Four of these hold up the liquid unit of a disinfection robot, about 26 kg when full. They stand on a 4 mm steel deck and carry a 3 mm steel plate whose underside is 239 mm above the deck, at the corners of a rectangle of 240 x 180 mm. M6 screws, 16 mm long, come through both plates in 6.6 mm holes. One post may see 370 N along its axis, when a palm hits the stop button and the mast is knocked, with 10 N sideways. Hoses and leads pass between them, and some mist may reach them. At 1,000 robots a year, 4,000 are needed.

The distance between the plates fixes the length at 239 mm; the section is free. The post is 16 mm round 6061-T6, sawn, turned to length and anodised against the mist.

Strength hardly matters. The 10 N sideways bends the ends with 10 x 239 / 2 = 1.2 N m, or 3 MPa at the tapped section. What decides is the joint. A 16 mm bar leaves 5 mm of metal round an M6 thread, and a seat of (16 − 6.6) / 2 = 4.7 mm round each clearance hole, less a 0.5 mm chamfer, so that the post stands square and the unit doesn't rock.

Both ends are tapped 16 mm deep in holes of 20 mm. The screws reach 12 mm in through the deck and 13 mm through the upper plate, so they never bottom. Both ends are alike, and the post can't be fitted upside down.

The model, in CadQuery:

```python
"""Cradle post."""

import cadquery as cq

SLOT_Z1 = 229
DECK_Z, DECK_T = SLOT_Z1, 4
CRADLE_Z = 472
DECK_TOP = DECK_Z + DECK_T
POST_D, POST_THREAD, POST_DRILL, POST_CHAMFER = 16, 16, 20, 0.5
length = CRADLE_Z - DECK_TOP

bar = (
    cq.Workplane("XY")
    .circle(POST_D / 2)
    .extrude(length)
    .edges("%CIRCLE")
    .chamfer(POST_CHAMFER)
)
for end in ("<Z", ">Z"):
    bar = bar.faces(end).workplane().cboreHole(5, 6, POST_THREAD, POST_DRILL)

result = bar
```
